Background: a reel's clicker has a pawl pivoted on a sliding button. One spring must centre the pawl after each click and also hold the button on or off. The datum is the spool axis, with x along the button's travel.

- The pawl's tail ends in a round knob 3.6 mm across, 1.5 mm thick, starting 0.15 mm above the side plate's supports.
- Knob at x = 27 mm when off and 24 mm when on; it must snap from one to the other.
- When clicking, the pawl swings up to 28 degrees each way about a pivot 7 mm from the knob.
- Supports on the plate, all level: two bosses 5.8 mm across at x = -17, y = ±4.2, and a rib at x = 25.
- A wheel of 11.5 mm radius turns about the axis; the plate's wall is at 31 mm radius.
- Salt air, no adjustment in service.
- 30,000 a year.

Both jobs can be done by two pointed jaws that squeeze the knob: their slopes push it away from the middle, to on or off, and back to the centre line after each click. I join the jaws by a long flat ring, because a long spring moves further than a short one at the same stress. Jaws, ring and fixing tab then come from 0.8 mm stainless spring strip, 301 full hard, blanked and pierced in one stroke with no bending.

The ring has a mean radius of 20 mm and is 2.6 mm wide. It passes round the wheel and stays inside the plate's wall. Its tab is held by two M2.5 screws on the bosses, and the jaws lie on the rib.

The points stand at x = 25.5, midway in the travel, with slopes of 40 degrees. Free, they are about 1.7 mm apart, so the 3.6 mm knob has to force each aside by some 0.95 mm to pass. At rest the slopes still press on the knob by 0.3 mm each, so it doesn't rattle. A click moves a jaw further than the switch does: at 28 degrees the knob is 3.3 mm off the centre line and pushes one slope back by about 2.3 mm, square to its face. Half the ring, taken as a curved cantilever, gives about 8 N/mm, so 18.4 N. On a lever of 32 mm that bends the 2.6 x 0.8 mm section, of modulus 0.9 mm³, to some 650 MPa. Full hard 301 yields at about 965 MPa, so the jaws should keep their shape; soft strip would not. The click force is to be tested, and the spring's life with it.

The outer corners where the ring meets the tab are rounded to 1 mm, because they lie close to where it bends hardest. By the handbook's factors for a shoulder in bending, a corner of 0.2 mm would about double the 650 MPa there, well past yield. With 1 mm it rises by about a quarter, to some 810 MPa, which is still below yield.

CAD program (FreeCAD, mm):

```python
"""Click spring. Drawn free: its jaws stand closer than the knob between them."""

import FreeCAD as App
import Part
from FreeCAD import Vector
from math import cos, radians, tan

SCREW_HOLE = 2.9
CLICK_AT = 20
CLICK_TRAVEL = 3
CLICK_TAIL = 7
CLICK_KNOB_R = 1.8
CLICK_T, CLICK_RING_R, CLICK_RING_W = 0.8, 20, 2.6  # a flat ring spring; its pointed jaws centre the pawl, and snap it on and off
JAW_AT, JAW_ANGLE, CLICK_PRELOAD = CLICK_AT + CLICK_TAIL - CLICK_TRAVEL / 2, 40, 0.3
CLICK_SCREWS = [(JAW_AT - 2 * CLICK_RING_R - 2.5, y) for y in (4.2, -4.2)]


def edge_near(shape, x, y):
    """The edge whose middle is nearest to (x, y) at half thickness."""
    point = Vector(x, y, CLICK_T / 2)
    return min(shape.Edges, key=lambda e: e.CenterOfMass.distanceToPoint(point))


def outline(*corners):
    """A flat plate through corners (x, y) or (x, y, radius)."""
    points = [Vector(c[0], c[1], 0) for c in corners]
    plate = Part.Face(Part.makePolygon(points + points[:1])).extrude(Vector(0, 0, CLICK_T))
    for x, y, radius in [c for c in corners if len(c) == 3]:
        plate = plate.makeFillet(radius, [edge_near(plate, x, y)])
    return plate


slope, half = tan(radians(JAW_ANGLE)), 3.8
gap = (CLICK_KNOB_R - CLICK_PRELOAD) / cos(radians(JAW_ANGLE)) - slope * CLICK_TRAVEL / 2
heel = gap + slope * half

centre = Vector(JAW_AT - CLICK_RING_R, 0, 0)
ring = Part.makeCylinder(CLICK_RING_R + CLICK_RING_W / 2, CLICK_T, centre).cut(
    Part.makeCylinder(CLICK_RING_R - CLICK_RING_W / 2, CLICK_T, centre)
)
opening = Part.makeBox(4 * half, 2 * heel, CLICK_T, Vector(JAW_AT - 2 * half, -heel, 0))
jaw = outline((JAW_AT, gap, 0.5), (JAW_AT + half - 1, heel - slope, 0.8), (JAW_AT - 1.5, heel + 4),
              (JAW_AT - half, heel + 4), (JAW_AT - half, heel, 0.8))
pad_x = CLICK_SCREWS[0][0]
pad = outline((pad_x - 3.5, -7.5, 3), (pad_x + 3.5, -7.5, 3), (pad_x + 3.5, 7.5, 3), (pad_x - 3.5, 7.5, 3))

spring = ring.cut(opening).multiFuse([jaw, jaw.mirror(Vector(0, 0, 0), Vector(0, 1, 0)), pad]).removeSplitter()

# the outer corners where the ring meets the tab, close to where it bends hardest
roots = [edge_near(spring, pad_x + 2.3, y) for y in (6.9, -6.9)]
spring = spring.makeFillet(1, roots)

holes = [Part.makeCylinder((SCREW_HOLE - 0.2) / 2, CLICK_T + 2, Vector(x, y, -1)) for x, y in CLICK_SCREWS]
result = spring.cut(holes)
Part.show(result)
```
